Below the end cover of a driverless carrier, a gap in the side remains between the door and the bumper corner: 63 mm long, from 25 to 70 mm above the floor, in a plane turned 7° to the vehicle's side. A closing piece is needed that is flush with that plane and comes off from below; the base plate above it, with its underside at 25 mm, has its edge at least 8 mm inside the plane, and two M5 threads 24 mm inside the plane and 36 mm apart, with their middle 31.2 mm from the bumper corner, measured along the plane. Nothing may hang lower than 15 mm above the floor, hands and shoes touch the edges, and the year's need is 800.

A single fold does the job: 2.5 mm DC01, cut by laser, with one leg closing the gap and the other lying under the base plate.

The upright leg is 61 mm long, which leaves at least 0.7 mm at each end, and reaches 68.5 mm above the floor, 1.5 mm short of the end cover. The level leg runs 32 mm inward and has two 5.5 mm holes for the M5 screws. It lies at 22.5 mm, and button heads of 2.75 mm bring the lowest point to 19.75 mm, above the limit of 15.

The piece is symmetrical about its middle, so one version fits all four corners. It is small enough to tumble, which breaks every edge before powder coating.

CAD program (OpenSCAD, mm):

```openscad
// Corner foot. Z = 0 is the base plate's underside, 25 above the floor; the outer face lies at Y = 0, with +Y inward.

$fn = 96;

GROUND_CLEARANCE = 25;
GAP = 1.5;  // between covers
CLEAR_5 = 5.5;
NOSE_BOTTOM = 70;
FOOT_L = 61;
FOOT_T = 2.5;
FOOT_DEPTH = 32;
FOOT_SCREWS = [[-18, 24], [18, 24]];
eps = 0.01;

function arc(centre, r, from, to, steps = $fn / 4) =
    [for (i = [0:steps]) let (a = from + (to - from) * i / steps) centre + r * [cos(a), sin(a)]];

module holes(spots, d, depth) {
    for (spot = spots)
        translate([spot[0], spot[1], -depth - eps])
            cylinder(d = d, h = depth + 2 * eps);
}

// The section of an L of sheet, its bend of inside radius t.
module folded(height, depth, t) {
    bend = [2 * t, t];
    polygon(concat(
        [[0, height]],
        arc(bend, 2 * t, 180, 270),
        [[depth, -t], [depth, 0]],
        arc(bend, t, 270, 180),
        [[t, height]]
    ));
}

difference() {
    rotate([90, 0, 90])
        linear_extrude(FOOT_L, center = true)
            folded(NOSE_BOTTOM - GAP - GROUND_CLEARANCE, FOOT_DEPTH, FOOT_T);
    holes(FOOT_SCREWS, CLEAR_5, FOOT_T);
}
```
